- Carries a 400 W servomotor in a robot's upper arm and lets it slide to tension its belt.
- Motor: flange 80 square and 6.5 thick, pilot 70 across and 2.5 high, four M5 clearance holes on a 90 circle, at 45° to the sides.
- Arm: a round pocket 132 across and 6 deep, with a 54 hole in the middle for the pulley. Four M5 threads in its floor at ±22 along the belt and ±52 across it, from the pocket's centre.
- Travel: 2 mm each way along the belt.
- Screws into the arm are driven from the motor's side, with the motor in place.
- Load: 170 N from both belt strands, 18 mm out from the flange.
- 200 a year.

The screws must be reached past an 80 mm motor, so the plate grows an ear at each end: 118 mm long overall and 83 mm at its widest. The ears hold four slots, 5.5 mm wide with 4 mm between their end centres, which is the 2 mm of travel each way.

The pocket is round, and this settles the ears' corners. With the plate slid to its end, R6 corners reach 65.3 mm from the centre, inside the 66 mm wall. With R3 they would reach 66.3 and strike it.

I choose 6 mm S235. It fills the pocket's depth and gives the M5 motor screws 5.5 mm of thread. A 70.3 mm hole takes the pilot. Laser cutting suits the outline and slots; the four threads are then drilled and tapped, and the plate is deburred and zinc plated.

The part in CadQuery (millimetres):

```python
"""Motor plate 80."""

import cadquery as cq

CLEAR = 5.5
FRAME, PILOT, PCD, SCREW = 80, 70, 90, 5
PLATE = 6
along, across, size = 22, 52, 5
TENSION = 2  # travel each way in the plate's slots
EAR_ROUND = 6  # corners of a plate's ears; those of J3 slide in a round pocket

half = FRAME / 2
ear, wide, tip = along + TENSION + size + 1.5, half + 1.5, across + size + 2
side = [(wide, -half - 1), (wide, half + 1), (ear, half + 4.5), (ear, tip)]
plan = [(ear, -tip), (ear, -half - 4.5), *side, *((-u, v) for u, v in side[::-1]), (-ear, -half - 4.5), (-ear, -tip)]

plate = (
    cq.Workplane("XY")
    .polyline(plan)
    .close()
    .extrude(PLATE)
    .edges("|Z")
    .filter(lambda e: abs(abs(e.Center().y) - (half + 4.5)) < 0.01)
    .fillet(2)
    .edges("|Z and (>Y or <Y)")
    .fillet(EAR_ROUND)
    .edges("|Z and (>X or <X)")
    .fillet(3)
)

pilot = cq.Workplane("XY").circle((PILOT + 0.3) / 2).extrude(PLATE)
slots = (
    cq.Workplane("XY")
    .rarray(2 * along, 2 * across, 2, 2)
    .slot2D(2 * TENSION + CLEAR, CLEAR)
    .extrude(PLATE)
)
threads = cq.Workplane("XY").polarArray(PCD / 2, 45, 360, 4).circle(SCREW / 2).extrude(PLATE)

result = plate.cut(pilot).cut(slots).cut(threads)
```
